A silver trim ring marks the wheel arch on each side of a white robot base.

- It lies in a bed in the cover's fender: a half-round band between radii of 97.8 and 110.2 mm, 1.2 mm deep. The arc's centre is 60 mm above the floor, and the band stops at the cover's lower edge, 72 mm up.
- The fender's face is no plane. It is crowned to a radius of 400 mm and leans in by 8° toward the top.
- The cover's wall is 3 mm, may be pierced, and can be reached from inside before the base is assembled.
- The ring should stand out a little, but by less than 1.5 mm, so that it doesn't catch on clothes.
- Children will pick at its edges, and no fixing may show.
- Needed: 2,000 a year for both sides.

A flat strip would spring away from a crowned, leaning face, so the ring is moulded in ABS to the fender's own curve and then painted silver. The band is 12 mm wide, which leaves 0.2 mm of play at each edge of the bed. At 2 mm thick it stands 0.8 mm proud.

Glue alone would let a picked end peel. Five 3 mm studs, spread from one end to the other, pass through the wall instead, and their tips are melted into heads 5 mm across inside the cover. The outermost studs sit 14° above the arc's level line, close to the ends where fingers would start.

A solid stud would be 3 mm thick behind a 2 mm band, where about 1.2 mm is the most that leaves no sink mark. Five dimples would show through the silver paint and give the fixings away. So each stud has a 1.5 mm core from its tip to the back of the band, which leaves it a wall of 0.8 mm at the tip and 0.9 mm at the band. A pin in the staking tool keeps the core open, and the stud is moulded to reach 4.0 mm past the cover's wall, to fill the head round it.

The studs and their cores all point along one direction, so the mould needs no slide. The ring is the same forward and backward, so turned half round it fits the other side.

CAD program (FreeCAD, mm):

```python
"""Arch ring."""

import math
import FreeCAD as App
import Part
from FreeCAD import Vector

SEAM = 0.4
PIN_DRAFT = 0.6
FAR = 400  # reaches past any cover
SPLIT_Z = 72
BASE_WALL = 3
FENDER_X, FENDER_CROWN, FENDER_LEAN = 227, 400, 8  # its crowned face at the split line
ARCH_Z, ARCH_R, ARCH_RING, ARCH_THICK, ARCH_SUNK = 60, 110, 12, 2, 1.2
ARCH_STUDS, STUD = (14, 52, 90, 128, 166), (3, 5, 1.2)  # turns; a heat-staked stud: across, and its head across and high
STUD_CORE = 1.5  # across at the stud's tip; it keeps sink marks off the band's face


def crowned(out):
    """All within the left fender's crowned face, moved out."""
    lean = math.radians(FENDER_LEAN)
    body = Part.makeCylinder(FENDER_CROWN + out, 2 * FAR, Vector(0, 0, -FAR))
    body.rotate(Vector(0, 0, 0), Vector(0, 0, 1), 90)  # turns the seam away from the arch
    body.rotate(Vector(0, 0, 0), Vector(0, 1, 0), -FENDER_LEAN)
    body.translate(Vector(FENDER_X - FENDER_CROWN / math.cos(lean), 0, SPLIT_Z))
    return body


def arch(out, low, high):
    """The band of the left arch, with its edges moved out, between two heights over the fender's face."""
    outer, inner = ARCH_R + out, ARCH_R - ARCH_RING - out
    z = SPLIT_Z + SEAM / 2 - out
    y_outer = math.sqrt(outer ** 2 - (z - ARCH_Z) ** 2)
    y_inner = math.sqrt(inner ** 2 - (z - ARCH_Z) ** 2)
    a, b = Vector(0, y_outer, z), Vector(0, -y_outer, z)
    c, d = Vector(0, -y_inner, z), Vector(0, y_inner, z)
    profile = Part.Wire([
        Part.Arc(a, Vector(0, 0, ARCH_Z + outer), b).toShape(),
        Part.LineSegment(b, c).toShape(),
        Part.Arc(c, Vector(0, 0, ARCH_Z + inner), d).toShape(),
        Part.LineSegment(d, a).toShape(),
    ])
    band = Part.Face(profile).extrude(Vector(FAR, 0, 0))
    return band.common(crowned(high)).cut(crowned(low))


def arch_studs(d, low, high, draft=PIN_DRAFT):
    """The left arch's studs, their heads, holes or cores, between two heights over the fender's face; cores have negative draft, and narrow toward it"""
    lean = math.radians(FENDER_LEAN)
    length = 12
    studs = []
    for turn in ARCH_STUDS:
        y = (ARCH_R - ARCH_RING / 2) * math.cos(math.radians(turn))
        z = ARCH_Z + (ARCH_R - ARCH_RING / 2) * math.sin(math.radians(turn))
        # the fender's face at this stud
        x = FENDER_X + (math.sqrt(FENDER_CROWN ** 2 - y ** 2) - FENDER_CROWN - (z - SPLIT_Z) * math.sin(lean)) / math.cos(lean)
        cone = Part.makeCone(d / 2, d / 2 + length * math.tan(math.radians(draft)), length, Vector(x - 9, y, z), Vector(1, 0, 0))
        studs.append(cone.common(crowned(high)).cut(crowned(low)))
    return studs


staked = True  # the ring as fitted, its heads melted; False gives it as moulded, with straight studs long enough to fill those heads

d, head, high = STUD
studs = arch_studs(d, -BASE_WALL - high * (0.5 if staked else (head ** 2 - STUD_CORE ** 2) / (d ** 2 - STUD_CORE ** 2)), 0)
if staked:
    studs += arch_studs(head, -BASE_WALL - high, -BASE_WALL)
part = arch(0, -ARCH_SUNK, ARCH_THICK - ARCH_SUNK).multiFuse(studs).removeSplitter()
for core in arch_studs(STUD_CORE, -4 * BASE_WALL, -ARCH_SUNK, -PIN_DRAFT):  # from the tips to the back of the band
    part = part.cut(core)

result = part.removeSplitter()
Part.show(result)
```
